Please design the large gear of the first reduction in a robot's base drive. A motor stands 152.5 mm from the base axis. Its pinion, to be cut to match, must turn this gear about 4.8 times slower than the motor.

The gear sits on a hollow steel sleeve, 120 mm outside and 94 inside, with a 16 × 10 key 23 long. A shoulder and a circlip leave it 27 mm of length. The housing round it is 266 mm in bore.

The motor gives 30 N m rated and 75 at its peak, so the gear carries 144 and 360 N m, in both directions, at up to 770 rpm in grease. A 35.6:1 reducer and a 3.1 m arm follow. Play here shows at the arm's end and should stay under 0.15 mm there, yet the centre distance may close by 0.18 mm. We build 1,500 robots a year.

Module 2.5 with 101 teeth, against a pinion of 21, gives 4.81:1 and exactly (101 + 21) × 2.5 / 2 = 152.5 mm. The tips reach 257.5 mm, 4 mm clear of the housing.

The blank is turned in 16MnCr5, hobbed and case-hardened; then the bore is ground. The teeth are 25 mm wide. A 138 mm hub stands 2 mm higher, so the gear fills its 27 mm while the circlip stays clear of the teeth.

The drive reverses all day, and a loose key would hammer. The bore is therefore 119.95 mm and is shrunk on. About 15 MPa of fit pressure over the bore holds some 1,100 N m by friction, three times the peak. The keyway is a second safeguard.

Each wheel's teeth are thinned by 0.1 mm. The pair's 0.2 mm takes up the 0.13 mm that closing centres use, and shows as 0.2 / 126 / 35.6 × 3,100 = 0.14 mm at the arm's end.

The model, in build123d:

```python
"""J1 gear."""

import math
from typing import NamedTuple
from build123d import *

LEAD_IN = 0.5
NOSE_SLOPE = math.tan(math.radians(15))  # of shaft ends that must find their coupling blind
BACKLASH, MOTOR_BACKLASH = 0.04, 0.1  # taken off each wheel's teeth; a motor's mesh bears 0.27 of error in its centres, of which its spigot takes 0.05


def facing(way, x=0, y=0, z=0):
    """The plane through a point that looks along "+x", "-y" and so on; its first axis is x, or y if it looks along x."""
    normal = Vector([float(way[0] + "1") * (a == way[1]) for a in "xyz"])
    return Plane((x, y, z), x_dir=(0, 1, 0) if way[1] == "x" else (1, 0, 0), z_dir=normal)


def polar(r, angle):
    return r * math.cos(math.radians(angle)), r * math.sin(math.radians(angle))


def corners(w, h):
    return [(w / 2, h / 2), (-w / 2, h / 2), (-w / 2, -h / 2), (w / 2, -h / 2)]


def turned(profile, at=Plane.XY):
    """The solid of revolution of the points (diameter, z) about the plane's normal."""
    outline = Wire.make_polygon([at.from_local_coords((d / 2, 0, z)) for d, z in profile])
    return Solid.revolve(Face(outline), 360, Axis(at.origin, at.z_dir))


def ring(bore, d, low, high, at=Plane.XY, edge=0.0):
    """A ring, or a disc if the bore is 0; edge chamfers its corners."""
    e = edge
    outer = [(d - 2 * e, low), (d, low + e), (d, high - e), (d - 2 * e, high)] if e else [(d, low), (d, high)]
    inner = [(bore + 2 * e, high), (bore, high - e), (bore, low + e), (bore + 2 * e, low)] if e and bore else [(bore, high), (bore, low)]
    return turned(outer + inner, at)


def outline(points, r, grow=0.0):
    """A closed wire through anticlockwise points with corners of radius r (or their own third number), grown outward."""
    edges, ends = [], []
    for a, b, c in zip([points[-1], *points], points, [*points[1:], points[0]]):
        p, u, v = Vector(b[:2]), (Vector(b[:2]) - Vector(a[:2])).normalized(), (Vector(c[:2]) - Vector(b[:2])).normalized()
        turn, radius = math.atan2(u.cross(v).Z, u.dot(v)), b[2] if len(b) > 2 else r
        side, n, m = math.copysign(1, turn), Vector(u.Y, -u.X), Vector(v.Y, -v.X)
        centre = p - u * radius * math.tan(abs(turn) / 2) - n * side * radius
        ends.append([centre + way * (side * radius + grow) for way in (n, (n + m).normalized(), m)])
    for this, following in zip(ends, [*ends[1:], ends[0]]):
        if (this[2] - this[0]).length > 1e-6:
            edges.append(Edge.make_three_point_arc(*this))
        if (this[2] - following[0]).length > 1e-6:
            edges.append(Edge.make_line(this[2], following[0]))
    return Wire(edges)


def prism(points, r, height, at=Plane.XY, draft=0.0, grow=0.0, edge=0.0):
    """An outline raised from the plane; draft narrows it as it rises, edge rounds its top."""
    foot, shrink = outline(points, r, grow), height * math.tan(math.radians(draft))
    if draft:
        solid = Solid.make_loft([foot, outline(points, r, grow - shrink).moved(Pos(0, 0, height))], ruled=True)
    else:
        solid = Solid.extrude(Face(foot), (0, 0, height))
    if edge:
        solid = solid.fillet(edge, solid.faces().sort_by(Axis.Z)[-1].edges())
    return solid.moved(at.location)


class Key(NamedTuple):
    """A DIN 6885 key on the +x side of a shaft of diameter d, from low to high along z."""
    d: float
    width: float
    low: float
    high: float

    @property
    def sizes(self):
        """Height, depth in the shaft, depth in the hub."""
        return {5: (5, 3, 2.3), 6: (6, 3.5, 2.8), 8: (7, 4, 3.3), 12: (8, 5, 3.3), 16: (10, 6, 4.3)}[self.width]

    @property
    def at(self):
        return facing("+x", self.d / 2 - self.sizes[1], 0, (self.low + self.high) / 2)

    def solids(self, less=0):
        """The seat in the shaft; a little less is the key itself."""
        return [prism(corners(self.width - less, self.high - self.low - less), (self.width - less) / 2, self.sizes[0], self.at)]

    def keyway(self, low, high):
        return Solid.make_box(self.d / 2 + self.sizes[2], self.width, high - low, Plane((0, -self.width / 2, low)))


class Round(NamedTuple):
    """A turned piece along z from start: steps of (diameter, z where it ends), with chamfered corners, and grooves (diameter, z, width)."""
    outside: tuple
    inside: tuple = ()
    start: float = 0
    grooves: tuple = ()
    bore_grooves: tuple = ()
    noses: tuple = (0, 0)  # the lengths of the tapers at its start and at its end
    funnel: float = 0  # the length of the taper that leads into its smallest bore
    ramps: tuple = ()  # tapers that lead a land into a lip seal: the z where its step ends, and the length

    def chain(self, side):
        steps, points, z = self.outside if side > 0 else self.inside or ((0, self.outside[-1][1]),), [], self.start
        for k, (d, end) in enumerate(steps):
            below, above = [min(LEAD_IN, max(side * (d - steps[j][0]) / 4, 0)) * bool(d) if 0 <= j < len(steps) else LEAD_IN * bool(d) for j in (k - 1, k + 1)]
            funnel = self.funnel * (side < 0 and d == min(steps)[0])
            points += [(d + 2 * NOSE_SLOPE * funnel, z), (d, z + funnel)] if funnel else [(d - 2 * side * below, z)] * bool(below) + [(d, z + below)]
            ramp = dict(self.ramps).get(end, 0) * (side > 0)
            points += [(d, end - ramp), (d - 2 * NOSE_SLOPE * ramp, end)] if ramp else [(d, end - above)] + [(d - 2 * side * above, end)] * bool(above)
            z = end
        if side > 0 and self.noses[0]:
            points[:2] = [(steps[0][0] - 2 * NOSE_SLOPE * self.noses[0], self.start), (steps[0][0], self.start + self.noses[0])]
        if side > 0 and self.noses[1]:
            points[-2:] = [(steps[-1][0], z - self.noses[1]), (steps[-1][0] - 2 * NOSE_SLOPE * self.noses[1], z)]
        return points

    def solid(self):
        cuts = [ring(d, d + 12, z, z + w) for d, z, w in self.grooves] + [ring(0, d, z, z + w) for d, z, w in self.bore_grooves]
        whole = turned(self.chain(1) + self.chain(-1)[::-1])
        return whole.cut(*cuts) if cuts else whole


def gap_angle(module, teeth, r, backlash):
    """Half the angle, in degrees, of the gap between two 20 degree involute teeth at the radius r."""
    pitch_r, involute = module * teeth / 2, lambda a: math.tan(a) - a
    base = pitch_r * math.cos(math.radians(20))
    return math.degrees((math.pi * module / 4 + backlash / 2) / pitch_r - involute(math.radians(20)) + involute(math.acos(min(base / r, 1))))


class Teeth(NamedTuple):
    """Spur teeth from low to high along z, with a tooth on +x."""
    module: float
    count: int
    low: float
    high: float
    backlash: float = BACKLASH

    @property
    def tip(self):
        return self.module * (self.count + 2)

    def solids(self):
        m, pitch_r = self.module, self.module * self.count / 2
        flank = [(r, gap_angle(m, self.count, r, self.backlash)) for r in (pitch_r - m * (0.55 if self.count < 30 else 0.85), pitch_r, pitch_r + 1.2 * m)]
        root = [flank[0], (pitch_r - 1.1 * m, 0.78 * flank[0][1]) if self.count < 30 else (pitch_r - 1.17 * m, 0.72 * flank[0][1]), (pitch_r - 1.25 * m, 0)]
        side = lambda points, way: [polar(r, way * a) for r, a in points]
        edges = [Edge.make_three_point_arc(*side(flank, way)) for way in (1, -1)]
        edges += [Edge.make_spline([Vector(p) for p in side(root, 1) + side(root, -1)[1::-1]]), Edge.make_line(side(flank, 1)[2], side(flank, -1)[2])]
        gap = Solid.extrude(Face(Wire(edges)), (0, 0, self.high - self.low))
        return [gap.moved(Pos(0, 0, self.low) * Rot(0, 0, (k + 0.5) * 360 / self.count)) for k in range(self.count)]

    @property
    def hub_bore(self):
        """The bore of a hub that slides on these teeth as a spline."""
        return math.ceil(2 * self.module * (self.count - 1)) / 2

    def hub_outline(self):
        """What the broach takes out of that hub."""
        m, half = self.module, 180 / self.count
        flank = [(r, half - gap_angle(m, self.count, r, 0)) for r in (m * (self.count / 2 + up) for up in (-0.55, 0, 0.55, 1.15))]
        return [polar(r, 2 * half * k + side * a) for k in range(self.count) for side in (-1, 1) for r, a in flank[::-side]]


def cut(*solids):
    add(list(solids), mode=Mode.SUBTRACT, clean=False)


def machine(*features):
    """Cuts seats, flats, holes, key seats and teeth, given singly or by name in dicts, out of the part that is being built."""
    for group in features:
        for feature in group.values() if isinstance(group, dict) else [group]:
            cut(*feature.solids())


BASE_TOP = 231
J1_GEAR_Z = 368
J1_GEAR_WIDTH = 25
J1_HUB = 27
J1_KEY = Key(120, 16, J1_GEAR_Z - BASE_TOP + 1, J1_GEAR_Z - BASE_TOP + J1_GEAR_WIDTH - 1)
J1_MODULE = 2.5
J1_GEAR_TEETH = 101


class Wheel(NamedTuple):
    """A spur gear: its turned blank, its teeth and the key that drives it."""
    blank: Round
    teeth: Teeth
    key: Key = None

    @property
    def keyway(self):
        return self.key.keyway(self.blank.start, self.blank.outside[-1][1])


J1_TEETH = Teeth(J1_MODULE, J1_GEAR_TEETH, 0, J1_GEAR_WIDTH, MOTOR_BACKLASH)
J1_GEAR = Wheel(Round(((J1_TEETH.tip, J1_GEAR_WIDTH), (138, J1_HUB)), ((119.95, J1_HUB),)), J1_TEETH, J1_KEY)  # shrunk on: the fit bears 1,100 N m, and the peak is 360
wheel = J1_GEAR

with BuildPart() as part:
    add(wheel.blank.solid())
    machine(wheel.teeth)
    if wheel.key:
        cut(wheel.keyway)

result = part.part
```
